- Carries the second bearing of a robot's elbow, on the side away from the drive's output.
- Datum: the elbow axis and the drive's rear face.
- Drive: 57 mm across, with a 26 mm opening in a 1.5 mm floor, and M2.5 button-head screws on a 51 mm circle at 45°, 135°, 225° and 315°.
- Bearing 6802 (15 × 24 × 5 mm): from 3.5 to 8.5 mm behind the datum. It is slid on blind as the forearm closes, and must come off again for repairs.
- The forearm's hub, 31 mm across, turns 3.5 mm behind the datum.
- A flat cable, 2.7 mm wide, and its liner of 10.96 mm outside pass along the axis.
- Radial load: about 90 N.
- Quantity: 1,500 a year.

The piece is round about one axis, so it is turned from aluminium 6061, with only the screw holes done on the mill.

A flange as wide as the drive takes the four screws. It is 2.9 mm thick, which leaves 0.6 mm to the turning hub. The screw heads lie in counterbores 1.4 mm deep, flush with the flange. A spigot of 25.95 mm, 1.2 mm long, centres it in the drive's opening.

The journal is 14.98 mm, a sliding fit, because nobody can press a bearing on while closing the forearm. Retaining compound stops the ring from creeping, and a puller breaks it.

The 11 mm bore leaves a wall of 2 mm. That is plenty: 90 N at 2.5 mm from the shoulder bends a section of 235 mm³, which is 1 MPa.

The model, in build123d:

```python
"""Elbow idler."""

import math
from collections import namedtuple
from build123d import *

SLIP, BOND, EDGE = 0.05, 0.04, 0.3
CLEAR = {2: 2.2, 2.5: 2.7, 3: 3.4, 4: 4.5, 5: 5.5}
BARREL_R, HOUSING_L, COVER_L, STAGE = 28.5, 40, 7, 13   # STAGE: what the second gear stage adds
OPENING_R = 13
TIE_R, TIE_ANGLES = 25.5, (45, 135, 225, 315)
LARGE_L = HOUSING_L + STAGE + COVER_L
DRUM = LARGE_L / 2                                                  # the drive reaches so far to each side of the arm's middle plane, from which ELBOW_IDLER_Z counts too
STUB_R = 7.5
STUB_BORE_R = 5.5
IDLER_W = 5
ELBOW_IDLER_Z = 33.5
IDLER_T = 3


def polar(r, degrees, about=(0, 0)):
    return about[0] + r * math.cos(math.radians(degrees)), about[1] + r * math.sin(math.radians(degrees))


def outline(points, radius=0, plane=Plane.XY, inset=0):
    """A polygon, drawn in by inset, with its corners rounded."""
    with BuildSketch() as sketch:
        Polygon(*points, align=None)
        if inset:
            offset(amount=-inset, kind=Kind.INTERSECTION)
        if radius:
            fillet(sketch.vertices(), radius)
    face = sketch.face()
    return plane * (face if face.normal_at().Z > 0 else -face)


def section(points):
    """The half section (r, z) of a round piece."""
    return outline(points, plane=Plane.XZ)


Bore = namedtuple("Bore", "at along d depth tap thread sink ream flat", defaults=(0, 0, 0, 0, False))
DOWN = (0, 0, -1)


def passing(at, along, d, length, sink=0):
    return Bore(at, along, d, length + 0.3 * d + 0.5, sink=sink)


def counterbore(at, along, d, depth):
    return Bore(at, along, d, depth, flat=True)


def drill(bores):
    """Cuts the holes out of the piece that is being built."""
    tools = []
    for b in bores:
        r = (b.ream or b.d) / 2
        wall = [(b.tap / 2, b.thread), (r, b.thread)] if b.tap else []
        top = b.tap / 2 or r
        mouth = [(b.sink / 2, 0), (top, b.sink / 2 - top)] if b.sink else []
        start = b.sink / 2 or top
        profile = [(0, -1), (start, -1), *mouth, *wall, (r, b.depth - 0.6 * r * (not b.flat)), (0, b.depth)]
        tools.append(Plane(b.at, z_dir=b.along) * Solid.revolve(section(profile), 360, Axis.Z))
    add(tools, mode=Mode.SUBTRACT)


def idler_profile(bearing_z, body):
    """A hollow stub for the harness, with a spigot for the drive's cover; z = 0 on that cover.
    The bearing slides onto it as the link closes, and a medium retaining compound, which a puller breaks, keeps its ring from creeping."""
    seat, spigot, journal = bearing_z - DRUM, OPENING_R - SLIP / 2, STUB_R - BOND / 4
    return [(STUB_BORE_R + 0.5, seat + IDLER_W), (STUB_BORE_R, seat + IDLER_W - 0.5), (STUB_BORE_R, -0.7), (STUB_BORE_R + 0.5, -1.2),
            (spigot - EDGE, -1.2), (spigot, -1.2 + EDGE), (spigot, 0),
            *body, (STUB_R + 1.2, body[-1][1]), (STUB_R + 1.2, seat), (journal, seat), (journal, seat + IDLER_W - EDGE),
            (STUB_R - EDGE, seat + IDLER_W)]


ELBOW_IDLER_PROFILE = idler_profile(ELBOW_IDLER_Z, [(BARREL_R, 0), (BARREL_R, IDLER_T - 0.1)])
ELBOW_IDLER_HOLES = [b for a in TIE_ANGLES for p in [(*polar(TIE_R, a), IDLER_T - 0.1)]
                     for b in (counterbore(p, DOWN, 5, 1.4), passing(p, DOWN, CLEAR[2.5], IDLER_T))]
profile = ELBOW_IDLER_PROFILE
holes = ELBOW_IDLER_HOLES

with BuildPart() as part:
    revolve(section(profile), Axis.Z)
    if holes:
        drill(holes)

result = part.part
```
